Two blue lamps inside a small drone's body have to be seen from behind. This part closes the opening that they shine through.

- The opening is 13.0 mm wide and 3.0 mm high, in a wall 1.0 mm thick that leans 5°.
- The part goes in from inside the shell and must not fall out or be pushed in from outside.
- The shell's ceiling lies 2.8 mm above the opening's centre, and there is 2.5 mm of depth free behind the wall, between two screw bosses. These are 15.2 mm apart and, level with the opening's centre, 1.6 mm behind the wall.
- It carries no load beyond a fingertip.
- Outside, it should look level with the wall.
- 200,000 are needed a year.

The part must pass light, so it is moulded in tinted polycarbonate. A plug fills the opening, and a flange behind the wall takes the glue and keeps the plug from going through.

The plug is 12.8 × 2.8 mm, which leaves 0.1 mm a side. Its sides taper 3°, so it finds the opening easily and leaves the mould. It is 1.1 mm long. With 0.05 mm of glue under the flange, it stands 0.05 mm proud of the 1.0 mm wall, which reads as level.

The flange is 14.6 × 4.4 × 1.1 mm. It overlaps the opening by 0.8 mm at the ends and 0.7 mm above and below, and its top edge, 2.2 mm above centre, stays under the ceiling. The whole part is 2.2 mm deep, so it has to go in between the bosses, and the flange passes them with 0.3 mm a side. The two steps are plain, so a simple two-plate mould makes it.

The model, in FreeCAD:

```python
"""Tail lens."""

import math
import FreeCAD as App
import Part
from FreeCAD import Vector

SKIN = 1.0
FIT = 0.1  # a side, where one moulding locates another
TAIL_LENS = (13.0, 3.0, 38.0)  # the opening's width and height, and how high its middle lies in the drone, which isn't used here


def oblong(x0, x1, y0, y1, radius, z):
    """A closed wire at height z, with all its corners rounded."""
    up = Vector(0, 0, 1)
    return Part.Wire([
        Part.makeLine(Vector(x0 + radius, y0, z), Vector(x1 - radius, y0, z)),
        Part.makeCircle(radius, Vector(x1 - radius, y0 + radius, z), up, 270, 360),
        Part.makeLine(Vector(x1, y0 + radius, z), Vector(x1, y1 - radius, z)),
        Part.makeCircle(radius, Vector(x1 - radius, y1 - radius, z), up, 0, 90),
        Part.makeLine(Vector(x1 - radius, y1, z), Vector(x0 + radius, y1, z)),
        Part.makeCircle(radius, Vector(x0 + radius, y1 - radius, z), up, 90, 180),
        Part.makeLine(Vector(x0, y1 - radius, z), Vector(x0, y0 + radius, z)),
        Part.makeCircle(radius, Vector(x0 + radius, y0 + radius, z), up, 180, 270),
    ])


def drafted(x0, x1, y0, y1, radius, z0, z1, draft):
    """The oblong, laid at z0, drawn to z1; it narrows on the way by the draft angle."""
    inset = abs(z1 - z0) * math.tan(math.radians(draft))
    start = oblong(x0, x1, y0, y1, radius, z0)
    end = oblong(x0 + inset, x1 - inset, y0 + inset, y1 - inset, radius - inset, z1)
    return Part.makeLoft([start, end], True, True)


def lens(width, height, below):
    """A lens that fills an opening in a wall, on a flange behind it; it looks toward +z."""
    flange = Part.Face(oblong(-width / 2 - 0.8, width / 2 + 0.8, -height / 2 - below, height / 2 + 0.7, 0.5, 0))
    flange = flange.extrude(Vector(0, 0, -1.1))
    window = drafted(FIT - width / 2, width / 2 - FIT, FIT - height / 2, height / 2 - FIT, 0.3, 0, SKIN + 0.1, 3)
    return flange.fuse(window).removeSplitter()


result = lens(*TAIL_LENS[:2], 0.7)
Part.show(result)
```
